- A protective arch across the rear of a tracked mower's engine bay. It takes the ground if the machine rolls, and carries the roof's rear end and a hinged cowl.
- Datum: the midpoint between its two feet, with "up" along the arch, which leans back 15 degrees.
- Feet: welded foot plates centred 340 mm either side of the middle.
- Body panels end at the arch on both faces. Their outside lies 357 mm from the middle, turns in with a shoulder of 167 mm radius about an axis 190 mm from the middle, and tops out 556 mm up. The arch must stand proud of them all round.
- A cooler, 580 mm wide over its header tanks, reaches between the legs with its fan shroud.
- A rubber catch fixes to each leg's outer side, 54 mm up, by an M6 blind rivet nut (9 mm hole).
- Load: 14 kN sideways at the top.
- 150 needed a year.

An arch that must protect panels should follow them. I bend one length of 50 × 50 × 3 mm square tube, with legs on the foot centres and the top's centreline 538 mm up. The bends have a centreline radius of 150 mm, so their outside is 175 mm, centred 190 mm from the middle like the panels' 167. The tube stands 8 mm proud at the sides and 7 mm along the middle of its top. Because it leans, its rear edge up there is only about flush.

Square tube gives flat faces for the brackets and panel seams. Its corners are rounded to 8 mm.

With 14 kN sideways at the top, each fixed foot sees about 0.29 × 14 kN × 0.538 m = 2.2 kN m. Over a section modulus of 7.5 cm³ that is about 290 MPa, below the 355 MPa yield of S355. A tumble hits harder than a static load, so that is still to be tested.

The tube is bent over a mandrel, which keeps the 3 mm wall from collapsing. The 9 mm catch holes go through the outer wall only.

The model, in CadQuery:

```python
"""Rear hoop."""

import cadquery as cq

SIDES = (-1, 1)  # right, left

HOOP, HOOP_WALL, HOOP_CORNER, HOOP_BEND, HOOP_Y = 50, 3, 8, 150, 340
REAR_HOOP_H = 538

height = REAR_HOOP_H
catch = 54

path = (
    cq.Workplane("YZ")
    .moveTo(-HOOP_Y, 0)
    .lineTo(-HOOP_Y, height - HOOP_BEND)
    .tangentArcPoint((HOOP_BEND, HOOP_BEND))
    .lineTo(HOOP_Y - HOOP_BEND, height)
    .tangentArcPoint((HOOP_BEND, -HOOP_BEND))
    .lineTo(HOOP_Y, 0)
    .wire()
)


def bar(size, corner):
    """A square bar with rounded corners, bent along the path."""
    profile = cq.Sketch().rect(size, size).vertices().fillet(corner)
    return cq.Workplane("XY", origin=(0, -HOOP_Y, 0)).placeSketch(profile).sweep(path)


hoop = bar(HOOP, HOOP_CORNER).cut(bar(HOOP - 2 * HOOP_WALL, HOOP_CORNER - HOOP_WALL))
for s in SIDES:
    outward = cq.Plane(origin=(0, s * HOOP_Y, catch), xDir=(1, 0, 0), normal=(0, s, 0))
    hoop = hoop.cut(cq.Workplane(outward).circle(9 / 2).extrude(HOOP))

result = hoop
```
